A 15 mm steel plate carries the idler axle of a band saw. The band pulls the axle in front of the plate and tries to bend it. Two of these stiffeners, one above and one below the axle, keep the axle from tilting.

- Each is fixed to the plate's flat rear face. The plate runs from 224 mm on one side of the axle to 220 mm on the other, along the band.
- Slide rails reach 90 mm above and below the axle's centre. A sensor above it leaves room only up to 121 mm.
- Nothing limits the height behind the plate.
- The pull is 11 kN, acting 50 mm in front of the rear face, shared by the two. Count 150 mm of plate width as working with each.
- Coolant mist.
- 600 a year.

Bending across a flat plate is resisted best by metal standing on edge behind it, so this is a plain upright rib, laser-cut from 12 mm S235 and welded on.

It stands 112 mm from the axle's centre. Its faces lie at 106 and 118 mm, which leaves 16 mm to the rail and 3 mm to the sensor. A weld bead of about 5 mm does not fit into those 3 mm, so on the upper rib's outer side the weld must be left out for 30 mm beside the sensor.

The rib is 45 mm high. With 150 mm of plate it forms a section about twelve times as stiff as that strip alone. Half the pull acts 48 mm from this section's centroid: 5.5 kN x 48 mm = 0.27 kN m. That puts about 24 N/mm² in the rib's crest, so stiffness rather than strength sets the height.

The length is 420 mm, 12 mm short of the plate's edge at each end. The crest slopes down over the last 80 mm at each end to a 12 mm toe. This avoids an abrupt change of stiffness at the weld's end.

The part in CadQuery (millimetres):

```python
"""Idler rib.

x runs along the band, with the axle at x = -543. The plate's rear face is z = -50, and the rib stands behind it, toward -z.
y = 0 is the middle of the rib's thickness, 112 from the axle's centre.
"""

import cadquery as cq

PLATE_W0 = -50
LEFT_END = -767
LEFT_SIDE = -323
BOX_T = 12
RIB_H = 45
RIB_RUN_OUT = 80

x0, x1, toe, crest = LEFT_END + BOX_T, LEFT_SIDE - BOX_T, PLATE_W0 - BOX_T, PLATE_W0 - RIB_H

# keeps the band's pull from tilting the axle
rib = (
    cq.Workplane("XZ")
    .polyline([
        (x0, PLATE_W0),
        (x1, PLATE_W0),
        (x1, toe),
        (x1 - RIB_RUN_OUT, crest),
        (x0 + RIB_RUN_OUT, crest),
        (x0, toe),
    ])
    .close()
    .extrude(BOX_T / 2, both=True)
    .edges("|Y")
    .edges("<Z")
    .fillet(20)
)

result = rib
```
